This cover closes the electronics of a racing quadcopter and holds its four speed controllers. Heights count from its underside, which lies on the frame; x is left, y aft from the craft's middle.

- Power board beneath: x ±18, y -16.5 to 29.7, top at 2 mm; nuts on it reach 6 mm. Its 2 mm tongue runs left to x = 34, narrowing from 23 to 15 mm about y = 1.5, and must be clamped. Socket pins stand up at (29.5, 1.5 ± 3.6). A fuse on the tongue's root needs room as far as x = 26.2, 10 mm to either side of y = 1.5.
- Speed controllers, 17 x 27 x 1.6 mm, long side along y, centred at (±10, -7.5) and (±10, 20.5), undersides at 10.2 mm. They plug into the power board from above and need air on both faces.
- A lid lies on the cover, 0.2 mm above them. Over their window it is hollowed 9.5 mm deep for air, so it holds them down only at their outer corners.
- M3 screws: (±23.5, -14.5), (±24.3, 22.3).
- A USB plug, its grip 10.6 mm wide and 8.5 mm high, goes in from the right at y = 1.5. The frame's notch for it is 8.2 mm deep; the cover must give the rest, and some play.
- Propeller discs, radius 63.5 mm, turn about (±74.25, ±74.25) at this height.
- Live camera: x ±13.5 ahead of y = -24.5, ±16 ahead of y = -30.
- Crashes; 300 yearly.

The controllers' tops lie at 11.8 mm and the lid 0.2 mm above, so the cover is 12 mm thick. HDPE sheet takes the crashes and needs no mould. It is routed from both faces: board room below; window, duct and outline from above.

Cooling decides the middle. One large window leaves the controllers open above and below, and each rests only at its outer corner, where 1.2 mm of it lies on a ledge 1.7 mm wide. They also plug in through this window. A 13 mm wide duct lets the air out at the tail.

Underneath, an 8 mm deep pocket clears the power board's nuts. Round the tongue the recess is just 1.9 mm deep, 0.1 mm less than the board's thickness, for the screws to clamp the tongue's rim, while a deeper pocket clears the pins. A recess of 2 mm would only touch a board of exactly 2 mm; laminate varies by about 10%, and a board of 1.8 mm would lie 0.2 mm loose. So each batch of boards is measured before its covers are routed, and the recess follows the thinnest: 1.7 mm for a board of 1.8 mm. The left side bulges to x = 37.5 to cover it.

The tail's flanks are hollowed to pass the rear propellers by about 3 mm.

The model, in CadQuery:

```python
"""Mid cover."""

import cadquery as cq

SHEET = 12  # all three frame pieces come from one sheet
EDGE_R = 1  # round-over of their top edges
CUTTER_R = 1.6  # least inside corner
BULGE_X, BULGE_HALF = 37.5, 7.5  # on the left side, round the battery socket
BULGE_R = 5
BAY_FLOOR = 2.5
BAY_HALF, BAY_FRONT, BAY_REAR, BAY_R = 19.3, -24, 35, 3
USB_NOTCH_W = 12
USB_RELIEF = 1.2
COVER_SCREWS = [(side * x, y) for x, y in ((23.5, -14.5), (24.3, 22.3)) for side in (1, -1)]
M3_CLEAR = 3.4
SHOULDER = (29.9, -15.3, 6)
FLANK = [(25.3, 10, 30), (25.3, 17, 2.6)]
LUG = (31.2, 20.5, 4.7)
COVER_TAIL = [(18, 38.2, 50), (10.5, 52, 6)]  # hollowed to pass the rear blades by 3 mm
COVER_BAY_R = 5.5  # rear corners of the pocket under the mid cover
MID_FRONT = [(14.8, -26.8, 0), (23.3, -26, 8)]
MID_NOTCH_Y = -23.4
STACK_ROOM = 8  # depth of the pocket under the mid cover
TONGUE_GRIP_X, PIN_ROOM = 26.2, 3.3  # beyond this x the mid cover presses the power board onto the frame, clear of the socket's pins
LEDGE, LEDGE_L, BED_PLAY, BED_FLOAT = 1.2, 11, 0.5, 0.2  # the covers hold each speed controller by its outer corner
TAIL_DUCT = [(15, 32, 2.6), (15, 38, 6), (6.5, 50, 0), (6.5, 58, 0)]  # cooling air comes in round the flight camera and leaves here
PLAY = 0.3  # round what lies in a routed pocket
BOARD = 36
BOARD_T = 1.6
STACK_Y = 1.5
POWER_T = 2  # nominal; for each batch, put in its thinnest board, measured before the covers are routed
TONGUE_PRESS = 0.1  # the recess over the tongue is so much shallower than the board is thick
SPACER_L = 5
WASHER_T = 0.5
NUT_M3_H = 2.4
SOCKET_X = 29.5
SOCKET_PITCH = 7.2
TAB = [(BOARD / 2, 11.5, 1), (34, 7.5, 2)]  # the power board's tongue over the socket
ESC, ESC_R, ESC_X, ESC_Y, ESC_GAP = (17, 27), 2.5, 10, 6.5, 1
CONTROLLER_Z = BAY_FLOOR + WASHER_T + NUT_M3_H  # this and the next three heights count from the frame's underside, one sheet below the cover's
CONTROLLER_TOP = CONTROLLER_Z + BOARD_T
POWER_Z = CONTROLLER_TOP + SPACER_L  # level with the frame's top, on which its tongue lies
POWER_TOP = POWER_Z + POWER_T
BED_FLOOR = SHEET - BED_FLOAT - BOARD_T
ESC_REACH = ESC_GAP / 2 + ESC[1]


def flipped(half):
    return [(-x, *rest) for x, *rest in reversed(half)]


def outline(corners):
    """A polygon whose corners (x, y, radius) are rounded."""
    points = [corner[:2] for corner in corners]
    shape = cq.Sketch().polygon([*points, points[0]])
    for x, y, *radius in corners:
        if radius and radius[0]:
            shape = shape.reset().vertices(cq.NearestToPointSelector((x, y, 0))).fillet(radius[0])
    return shape.reset()


def pocket(x0, y0, x1, y1, radius=CUTTER_R):
    return outline([(x0, y0, radius), (x1, y0, radius), (x1, y1, radius), (x0, y1, radius)])


def bay():
    half = [(BAY_HALF, BAY_FRONT, BAY_R), (BAY_HALF, BAY_REAR, COVER_BAY_R)]
    return outline(half + flipped(half))


def usb_notch():
    return pocket(-BULGE_X, STACK_Y - USB_NOTCH_W / 2, -BOARD / 4, STACK_Y + USB_NOTCH_W / 2)


def plate(plan):
    """A piece of the sheet with its top edge rounded over."""
    return cq.Workplane("XY").placeSketch(plan).extrude(SHEET).faces(">Z").edges().fillet(EDGE_R)


def block(plan, low, high):
    """An outline filled between two heights."""
    return cq.Workplane("XY").placeSketch(plan).extrude(high - low).translate((0, 0, low))


def cover_rear():
    return [SHOULDER, *FLANK, LUG, *COVER_TAIL]


def mid_outline():
    front = [(MID_FRONT[0][0], MID_NOTCH_Y, 2.6), *MID_FRONT]
    bulge = [(BULGE_X, STACK_Y - BULGE_HALF, BULGE_R), (BULGE_X, STACK_Y + BULGE_HALF, BULGE_R)]
    left = [*front, *bulge, (LUG[0] - 1.5, LUG[1] + 2.3, 12), *COVER_TAIL]
    return outline(left + flipped(front + cover_rear()))


def tongue_seat():
    """The recess, a little shallower than the power board is thick, that presses on the board's tongue."""
    (x0, y0, _), (x1, y1, _) = TAB
    room = 2 * PLAY
    return outline([
        (x0 - 4, STACK_Y - y0 - 1 - room),
        (x1 + room, STACK_Y - y1 - room, 2.6),
        (x1 + room, STACK_Y + y1 + room, 2.6),
        (x0 - 4, STACK_Y + y0 + 1 + room),
    ])


def stack_room():
    """The pocket under the mid cover: open toward the flight camera, with room for the fuse and the socket's pins on the tongue."""
    fuse, pins = TAB[0][1] - 1.5, SOCKET_PITCH / 2 + PIN_ROOM
    return (
        block(bay(), 0, STACK_ROOM)
        .union(block(pocket(0, STACK_Y - fuse, TONGUE_GRIP_X, STACK_Y + fuse), 0, STACK_ROOM))
        .union(block(pocket(0, STACK_Y - pins, SOCKET_X + PIN_ROOM, STACK_Y + pins, PIN_ROOM), 0, STACK_ROOM))
    )


def esc_bed():
    x, y = ESC_X + ESC[0] / 2 + BED_PLAY, ESC_REACH + BED_PLAY
    return pocket(-x, ESC_Y - y, x, ESC_Y + y, ESC_R + BED_PLAY)


def esc_window():
    """Leaves both faces of the speed controllers in the air, all but a ledge at each one's outer corner."""
    x, y = ESC_X + ESC[0] / 2 - LEDGE, ESC_REACH + BED_PLAY
    return block(pocket(-x, ESC_Y - y, x, ESC_Y + y, BAY_R), 0, SHEET).union(
        block(pocket(-BAY_HALF, ESC_Y - y + LEDGE_L, BAY_HALF, ESC_Y + y - LEDGE_L), 0, SHEET)
    )


def tail_duct():
    return outline(TAIL_DUCT + flipped(TAIL_DUCT))


screw_holes = cq.Workplane("XY").pushPoints(COVER_SCREWS).circle(M3_CLEAR / 2).extrude(SHEET)

result = (
    plate(mid_outline())
    .cut(stack_room())
    .cut(block(tongue_seat(), 0, POWER_TOP - SHEET - TONGUE_PRESS))
    .cut(block(usb_notch(), 0, USB_RELIEF))
    .cut(block(esc_bed(), BED_FLOOR, SHEET))
    .cut(esc_window())
    .cut(block(tail_duct(), BAY_FLOOR, SHEET))
    .cut(screw_holes)
)
```
